Please design the seat for one end of the tail axle in a chip conveyor; each machine has two, so 300 a year.

The axle is a 25 mm square bar, 360 mm long, which doesn't turn. It is lowered in from above and must lift out again for service. At 171 mm from the machine's centreline it has a vertical 10 mm hole for an M8 × 40 screw with a 1.6 mm washer, which should hold it down. The casing's steel side wall has its inner face at 181 mm.

Two fixed discs on the axle, 140 mm either side of the centreline, turn the belt's chains. When the drive reverses against a jam they pull the axle level, toward the head, with 6.7 kN. At worst one seat takes 6.1 kN of it.

Keep between 152 and 181 mm from the centreline and within 55 mm of the axle's axis, because the belt's pins sweep round outside that. Everything is splashed with coolant and fine chips.

An axle that drops in and is pulled sideways wants an open-topped slot with strong cheeks. I cut that profile by laser from 20 mm S235 plate and weld it to the wall. Twenty millimetres from the wall face puts the middle of the plate at 171 mm, right under the screw.

The slot is 25.5 mm wide, which gives the square bar 0.5 mm of play. Each cheek is 20.25 mm thick. With 6.1 kN acting 12.5 mm above the slot's floor, the bending stress is 6100 × 12.5 / (20 × 20.25² / 6) = 56 MPa, low for S235.

The floor under the axle is 20 mm deep and drilled and tapped M8 right through. The screw reaches 13 mm into it, and fines can fall out of the hole's open lower end. The top corners have 2 mm chamfers to guide the bar in. Overall the saddle is 66 × 45 mm, so its corners lie 46 mm from the axis, inside the pins' path.

The model, in CadQuery:

```python
"""Tail saddle. The axle's end lies in it, about the origin; its floor is tapped M8"""

import cadquery as cq

AXLE = 25
AXLE_PLAY = 0.5
SADDLE_W, SADDLE_FLOOR, SADDLE_T = 66, 20, 20


def saddle_blank():
    slot = (AXLE + AXLE_PLAY) / 2
    return (
        cq.Workplane("XZ")
        .polyline(
            [
                (-SADDLE_W / 2, -AXLE / 2 - SADDLE_FLOOR),
                (SADDLE_W / 2, -AXLE / 2 - SADDLE_FLOOR),
                (SADDLE_W / 2, AXLE / 2),
                (slot, AXLE / 2),
                (slot, -AXLE / 2),
                (-slot, -AXLE / 2),
                (-slot, AXLE / 2),
                (-SADDLE_W / 2, AXLE / 2),
            ]
        )
        .close()
        .extrude(SADDLE_T / 2, both=True)
        .edges("|Y")
        .edges(">Z")
        .chamfer(2)
    )


saddle = saddle_blank().faces("<Z").workplane(origin=(0, 0, 0)).hole(2 * 4)

result = saddle
```
